This is the bare plate between two PEM electrolyzer cells. It passes 3,600 A and separates hydrogen at 16 bar (front) from deionised water at 3 bar, 65 °C and about 1.8 V (rear). From the plate's centre, seen from the front, in mm:

- outline 794 × 417, three corners R50;
- ports 85 × 99 at (±333.5, ±138), 85 × 57 at (±333.5, ±39); water enters lower left, leaves upper right;
- guide-bar seats 42 × 1 at (±397, 0) and (±278.5, ±208.5);
- at upper right, a clip tab 14 wide ending at x 391, hole 2 at (380, 201.5), slot 3.5 wide below it from x 384, notch 2.5 × 2 at x 388.2.

Sintered titanium layers, 2 thick, press on both faces over about 1,750 cm². Seals and frames need flat lands beyond x ±248 and y ±194. On the rear the frames also back the field's four corners, and seal tongues 2.4 wide need flats in to y 186.3 at x -127.5 and 37.5, and to y -186.3 at x -37.5 and 127.5. We need 20,000 a year.

Steel would corrode on the water side, so the plate is grade 2 titanium with a thin platinum coat for contact. At this volume I press it from 0.9 mm coil.

One sheet serves both faces: each of the 30 upright front grooves is a crest on the rear. At 15 mm pitch, crests 5 mm wide leave 10 mm spans. Taken as a flat clamped strip, a span sees 1.3 × 10² / (2 × 0.9²) = 80 MPa under the 13 bar difference. The flat galleries between the stepped rib ends and the level ribs are wider, tapering from 22 mm to 6 mm. Their edges may reach grade 2's yield of 275 MPa, but even an endless clamped strip 22 mm wide gives way only at 4 × 275 × 0.9² / 22² = 1.84 MPa, or 18 bar.

Crests stand 0.3 mm above the front and 0.9 mm above the rear, because the water needs the deeper passages. The ribbed field is 490 × 377 mm, or 1,847 cm².

The upright ribs end in steps along two diagonals. Beside them, level ribs at 5 mm pitch lead the water in and out. They stretch the metal most, by 14.7%. Inside radii of 1.15 mm exceed the sheet's thickness, and rib ends slope at 25°, so that the sheet can follow the die.

CAD program (CadQuery, mm):

```python
"""Plate."""

from math import atan2, cos, radians, sin
import cadquery as cq

LENGTH, WIDTH, SHEET, CORNER_R = 794, 417, 0.9, 50
RECESS_L, RECESS_DEPTH, RECESS_X = 42, 1, 278.5  # seats for the stack's guide bars
TRIM_R = SHEET / 2  # corners of the trimming die
EDGE_R = 0.2  # cut edges are brushed round
TAB_W, TAB_SETBACK = 14, 6
TAB_SLOT_L, TAB_SLOT_W = 13, 3.5
NOTCH_W, NOTCH_DEPTH, NOTCH_IN = 2.5, 2, 8.8
TAB_HOLE_D, TAB_HOLE_IN = 2, 17
TAB_HOLE_AT = (LENGTH / 2 - TAB_HOLE_IN, WIDTH / 2 - TAB_W / 2)
WEB, PORT_L, SMALL_W, LARGE_W = 21, 85, 57, 99
PORT_R, PORT_CORNER_R = 30, 2
PORT_OUT = LENGTH / 2 - WEB
PORT_IN = PORT_OUT - PORT_L
SMALL_Y = (WEB + SMALL_W) / 2
LARGE_Y = WIDTH / 2 - WEB - LARGE_W / 2
FIELD_X, FIELD_Y = 245, 188.5  # half sizes of the ribbed area
FRONT_H, REAR_H = 0.3, 0.9  # crests above each face: the water has the deeper galleries
RIB_WALL_W = 2.5  # two arcs from a rib's crest to a groove's floor, 39 degrees of draft
RAMP, BORDER_RAMP = 25, 40  # slopes of rib ends and pads, and of the coined border; the die's blends lie within 0.03 of the drawn corners
GROOVE_COUNT, RIB_PITCH = 30, 15
SHORTEST_RIB, RIB_STEP = 74, 62
GROOVE_Y = 185.5  # the grooves end short of the ribs, and leave the water a header along each long edge
DIAGONAL_X, DIAGONAL_SLOPE = 198, 1 / 4  # long side of a distribution triangle
GUIDE_COUNT, GUIDE_PITCH, GUIDE_Y = 72, 5, 5  # its level ribs, and their middle
TERRACE_H, TERRACE_RIM = 0.1, 0.5  # each triangle stands on a low step with straight edges
SPOT_ROWS, SPOT_COUNT, SPOT_PITCH, SPOT_W = ((-204.5, 62.5), (-195, 87.5)), 4, 20, 9.5  # flats in their grooves, and a flat's foot
GRID_COUNT, GRID_PITCH, LANE_W = 15, 6, 0.8  # low pads of a corner triangle, and the lanes between them
CORNER_W = GRID_COUNT * GRID_PITCH
MITRE_Y = FIELD_Y - CORNER_W  # where the mitre meets the field's end
EDGE_X, EDGE_RIB_W, EDGE_RIB_TOP = 246.4, 2.2, 94  # thin rib along each end of the field
DOT_COUNT, DOT_PITCH, DOT_D, DOT_Y = 30, 3.1, 2.4, 141.5  # dimples in line with it, beside the corner triangle
PIP_XS, PIP_Y, PIP_L, PIP_W, PIP_R = (48.8, 78.8, 138.8, 233.5, 243.5), 191.2, 7, 4.5, 1.5
BLOCK_H = 60  # depth of the working blocks whose tops are the sheet's faces
SEAL_OFFSET, LOOP_REACH = WEB / 2, 23.5
SHORT_LOOP_X = PORT_IN - SEAL_OFFSET
LONG_LOOP_X = SHORT_LOOP_X - LOOP_REACH
SEAL_Y = WIDTH / 2 - SEAL_OFFSET


def row(middle, count, pitch):
    return [middle + (i - (count - 1) / 2) * pitch for i in range(count)]


def wave(count, pitch, height, wall_w, skin, length):
    """A block with grooves along Y. Its top is the face of a corrugated sheet, skin above the sheet's middle, whose crests lie on z = 0."""
    turn, flat = 2 * atan2(height, wall_w), pitch / 4 - wall_w / 2
    radius = wall_w / 2 / sin(turn)
    brow_r, foot_r = radius + skin, radius - skin
    # A groove's wall from brow to foot: distances from the groove's middle, and heights
    wall = [(pitch / 2 - flat - brow_r * sin(a), skin - brow_r * (1 - cos(a))) for a in (0, turn / 2, turn)]
    wall += [(flat + foot_r * sin(a), skin - height + foot_r * (1 - cos(a))) for a in (turn / 2, 0)]
    side = count * pitch / 2
    profile = cq.Workplane("XZ", origin=(0, length / 2, 0)).moveTo(-side, -BLOCK_H).lineTo(-side, skin)
    for x in row(0, count, pitch):
        for points in ([(x - d, z) for d, z in wall], [(x + d, z) for d, z in wall[::-1]]):
            if flat:
                profile = profile.lineTo(*points[0])
            profile = profile.threePointArc(points[1], points[2]).threePointArc(points[3], points[4])
    if flat:
        profile = profile.lineTo(side, skin)
    return profile.lineTo(side, -BLOCK_H).close().extrude(length)


def emboss(plan, height, skin, base=0, slope=RAMP):
    """What a plan raises from a face of the sheet, or sinks into it; on the hollow side it starts deeper, so that the slopes keep their thickness."""
    if height < 0:
        return emboss(plan, -height, -skin, -base, slope).mirror("XY")
    deeper = (abs(skin) - skin) * (1 / cos(radians(slope)) - 1)
    forms = (
        cq.Workplane(origin=(0, 0, base + skin - deeper))
        .placeSketch(plan)
        .extrude(height + deeper, taper=90 - slope, clean=False)
    )
    return cq.Workplane(obj=cq.Compound.makeCompound([form.fix() for form in forms.solids().vals()]))


def channel_plans():
    """The areas of the upright ribs and of the grooves, which lie in turn and step up the diagonals in pairs."""
    xs = row(0, 2 * GROOVE_COUNT - 1, RIB_PITCH / 2)
    ends = [min(SHORTEST_RIB + i // 2 * RIB_STEP - FIELD_Y, FIELD_Y if i % 2 else GROOVE_Y) for i in range(len(xs))]
    ribs, grooves = cq.Sketch(), cq.Sketch()
    for i, (x, low, high) in enumerate(zip(xs, ends[::-1], ends)):
        plan = ribs if i % 2 else grooves
        plan.push([(x, (high - low) / 2)]).rect(RIB_PITCH, high + low).reset()
    return ribs.clean(), grooves.clean()


def triangle_plans():
    """Outlines of the left distribution triangle and of the corner triangle over its mitre."""
    spreader = [
        (-FIELD_X, MITRE_Y),
        (-FIELD_X, (DIAGONAL_X - FIELD_X) / DIAGONAL_SLOPE),
        (DIAGONAL_SLOPE * FIELD_Y - DIAGONAL_X, FIELD_Y),
        (CORNER_W - FIELD_X, FIELD_Y),
    ]
    corner = [(-FIELD_X, FIELD_Y), (-FIELD_X, MITRE_Y + LANE_W), (CORNER_W - LANE_W - FIELD_X, FIELD_Y)]
    return cq.Wire.makePolygon(spreader, close=True), cq.Wire.makePolygon(corner, close=True)


def texture_plans(spreader, corner):
    """What lies within the triangles' rims: the area of the level ribs, the flats in them, and the pads of the grid."""
    guides = (
        cq.Sketch()
        .push([(0, GUIDE_Y)])
        .rect(LENGTH, GUIDE_COUNT * GUIDE_PITCH)
        .reset()
        .face(spreader.offset2D(-TERRACE_RIM)[0], mode="i")
    )
    spots = (
        cq.Sketch()
        .push([(x, y) for x, middle in SPOT_ROWS for y in row(middle, SPOT_COUNT, SPOT_PITCH)])
        .rect(SPOT_W, SPOT_W)
        .reset()
        .clean()
    )
    pad_xs = row(CORNER_W / 2 - FIELD_X, GRID_COUNT, GRID_PITCH)
    pad_ys = row(FIELD_Y - CORNER_W / 2, GRID_COUNT, GRID_PITCH)
    pads = (
        cq.Sketch()
        .push([(x, y) for x in pad_xs for y in pad_ys])
        .rect(GRID_PITCH - LANE_W, GRID_PITCH - LANE_W)
        .reset()
        .face(corner.offset2D(-TERRACE_RIM)[0], mode="i")
    )
    return guides, spots, pads


def border_plan():
    """The low embosses along the field's left end and top: edge rib, row of dimples and pips."""
    return (
        cq.Sketch()
        .push([(side * x, PIP_Y) for x in PIP_XS for side in (-1, 1)])
        .rect(PIP_L, PIP_W)
        .reset()
        .vertices()
        .fillet(PIP_R)
        .reset()
        .push([(-EDGE_X, y) for y in row(DOT_Y, DOT_COUNT, DOT_PITCH)])
        .circle(DOT_D / 2)
        .reset()
        .push([(-EDGE_X, (EDGE_RIB_TOP - FIELD_Y) / 2)])
        .slot(EDGE_RIB_TOP + FIELD_Y - EDGE_RIB_W, EDGE_RIB_W, 90)
        .reset()
    )


def twice(forms):
    """The field repeats after a half turn."""
    return forms.solids().add(forms.rotate((0, 0, 0), (0, 0, 1), 180).solids())


def plate_face(length, width, skin):
    """A block whose top is the plate's front (skin > 0) or rear; the saw-tooth galleries stay flat."""
    depth = FRONT_H + REAR_H
    (ribs, grooves), (spreader, corner) = channel_plans(), triangle_plans()
    guides, spots, pads = texture_plans(spreader, corner)
    upright = wave(GROOVE_COUNT + 2, RIB_PITCH, depth, RIB_WALL_W, skin, WIDTH).translate((0, 0, FRONT_H))
    level = (
        wave(GUIDE_COUNT + 2, GUIDE_PITCH, depth, GUIDE_PITCH / 2, skin, LENGTH)
        .rotate((0, 0, 0), (0, 0, 1), 90)
        .translate((0, GUIDE_Y, FRONT_H))
    )
    flats = emboss(spots, depth, skin, TERRACE_H - depth)
    steps = emboss(cq.Sketch().face(spreader).face(corner), TERRACE_H, skin)
    upright_ribs = emboss(ribs, depth, skin).intersect(upright)
    upright_grooves = emboss(grooves, -depth, skin).cut(upright)
    level_ribs = emboss(guides, depth, skin, TERRACE_H).intersect(level)
    level_grooves = emboss(guides, -depth, skin, TERRACE_H).cut(flats).cut(level)
    grid = emboss(pads, FRONT_H - TERRACE_H, skin, TERRACE_H)
    border = emboss(border_plan(), FRONT_H, skin, slope=BORDER_RAMP)
    return (
        cq.Workplane(origin=(0, 0, skin))
        .rect(length, width)
        .extrude(-BLOCK_H)
        .union(twice(steps))
        .cut(twice(level_grooves).add(upright_grooves.solids()), clean=False)
        .union(twice(level_ribs.add(grid).add(border)).add(upright_ribs.solids()), clean=False)
    )


def pressed(length, width, thickness):
    """A sheet about z = 0: what lies under its front, less what lies under its rear."""
    front = plate_face(length, width, thickness / 2)
    return front.cut(plate_face(length + 2 * thickness, width + 2 * thickness, -thickness / 2))


def port_cutters():
    """The ports of both fluids, alike in each quarter of the plate."""
    middle = (PORT_IN + PORT_OUT) / 2
    small = (
        cq.Workplane(origin=(middle, SMALL_Y, 0))
        .box(PORT_L, SMALL_W, 2 * SHEET)
        .edges("|Z and >X and >Y")
        .fillet(PORT_R)
        .edges("|Z and (<X or <Y)")
        .fillet(PORT_CORNER_R)
    )
    large = (
        cq.Workplane(origin=(middle, LARGE_Y, 0))
        .box(PORT_L, LARGE_W, 2 * SHEET)
        .edges("|Z and >X")
        .fillet(PORT_R)
        .edges("|Z and <X")
        .fillet(PORT_CORNER_R)
    )
    return small.union(large).mirror("YZ", union=True).mirror("XZ", union=True)


def is_corner(edge):
    """Whether an upright edge stands at a corner of the whole sheet."""
    at = edge.Center()
    return abs(at.x) > LENGTH / 2 - 1 and abs(at.y) > WIDTH / 2 - 1


def flat_plate():
    right, top = LENGTH / 2, WIDTH / 2
    trims = (
        cq.Workplane()
        # Locating recesses
        .rarray(2 * RECESS_X, WIDTH, 2, 2)
        .box(RECESS_L, 2 * RECESS_DEPTH, 2 * SHEET)
        .rarray(LENGTH, 1, 2, 1)
        .box(2 * RECESS_DEPTH, RECESS_L, 2 * SHEET)
        # Voltage tab with its guide slot and latch notch
        .pushPoints([(right, top)])
        .box(2 * TAB_SETBACK, 2 * TAB_W, 2 * SHEET)
        .pushPoints([(right, top - TAB_W - TAB_SLOT_W / 2)])
        .box(2 * TAB_SLOT_L, TAB_SLOT_W, 2 * SHEET)
        .pushPoints([(right - NOTCH_IN, top)])
        .box(NOTCH_W, 2 * NOTCH_DEPTH, 2 * SHEET)
    )
    return (
        cq.Workplane()
        .box(LENGTH, WIDTH, SHEET)
        .cut(trims)
        .edges("|Z")
        .filter(lambda edge: not is_corner(edge))
        .fillet(TRIM_R)
        .edges("|Z")
        .filter(is_corner)
        .fillet(CORNER_R)
        .cut(cq.Workplane().pushPoints([TAB_HOLE_AT]).cylinder(2 * SHEET, TAB_HOLE_D / 2))
        # Ports
        .cut(port_cutters())
    )


# A flat rim with the ports, round the pressed field
rim = (
    flat_plate()
    .faces("|Z")
    .edges()
    .fillet(EDGE_R)
    .cut(cq.Workplane().box(2 * LONG_LOOP_X, 2 * SEAL_Y, 2 * SHEET))
)

result = rim.union(pressed(2 * LONG_LOOP_X, 2 * SEAL_Y, SHEET))
```
